- The surface of one level of a shelf on a mobile robot, for boxes set down by hand. 1,800 a year.
- Load: 25 kg, spread out.
- Four rails frame an opening of 376 × 640 mm. Each has a slot 8.5 mm deep at mid-height.
- A rubber strip in each slot grips the plate's edge. It accepts 7 mm of edge, and its mouth is 3.2 mm wide and stretches.
- The shelf's uprights fill the corners right up to the opening. Their edges there are rounded to a radius of 2 mm.
- At one corner a 5 mm cable runs down beside the upright, through the level.
- The plate goes in while the frame is being built round it.

Boxes scrape this plate all day, so I choose compact phenolic laminate: it is hard right through and needs no edging or paint.

It is 4 mm thick, so the strip's 3.2 mm mouth grips it without rattle. Taken as a strip across the 376 mm opening, 250 N bends it with 250 × 376 / 8 / (640 × 4² / 6) = 7 MPa, and it sags about 5 mm at a stiffness of 10 GPa. At 3 mm it would sag about 12.

The sheet is 390 × 654 mm, which puts 7 mm into every slot and leaves 1.5 mm behind it. The corners are cut back by 8 mm to pass the uprights. One corner is cut 14 mm into the opening, so the cable passes freely.

A router cuts the whole outline from sheet in one pass, and no tool has to be paid for.

The model, in CadQuery:

```python
"""Shelf plate."""

import cadquery as cq

PROFILE = 30
SHELF_W = 436
SHELF_L = 700
SHORT_RAIL = SHELF_W - 2 * PROFILE
LONG_RAIL = SHELF_L - 2 * PROFILE
PANEL_T, PANEL_SUNK, CABLE_NOTCH = 4, 7, 14


def infill(width, length, cable_notch=False):
    """A sheet that reaches into the slots round an opening."""
    sheet = (
        cq.Workplane("XY")
        .box(width + 2 * PANEL_SUNK, length - 2, PANEL_T)
        .union(cq.Workplane("XY").box(width - 2, length + 2 * PANEL_SUNK, PANEL_T))
        .edges("|Z")
        .filter(lambda e: abs(e.Center().x) < width / 2 and abs(e.Center().y) < length / 2)
        .fillet(3.5)
    )
    if cable_notch:
        notch = (
            cq.Workplane("XY")
            .box(2 * CABLE_NOTCH, 2 * CABLE_NOTCH, 2 * PANEL_T)
            .edges("|Z")
            .fillet(5)
            .translate((-width / 2, length / 2, 0))
        )
        sheet = sheet.cut(notch)
    return sheet


result = infill(SHORT_RAIL, LONG_RAIL, cable_notch=True)
```
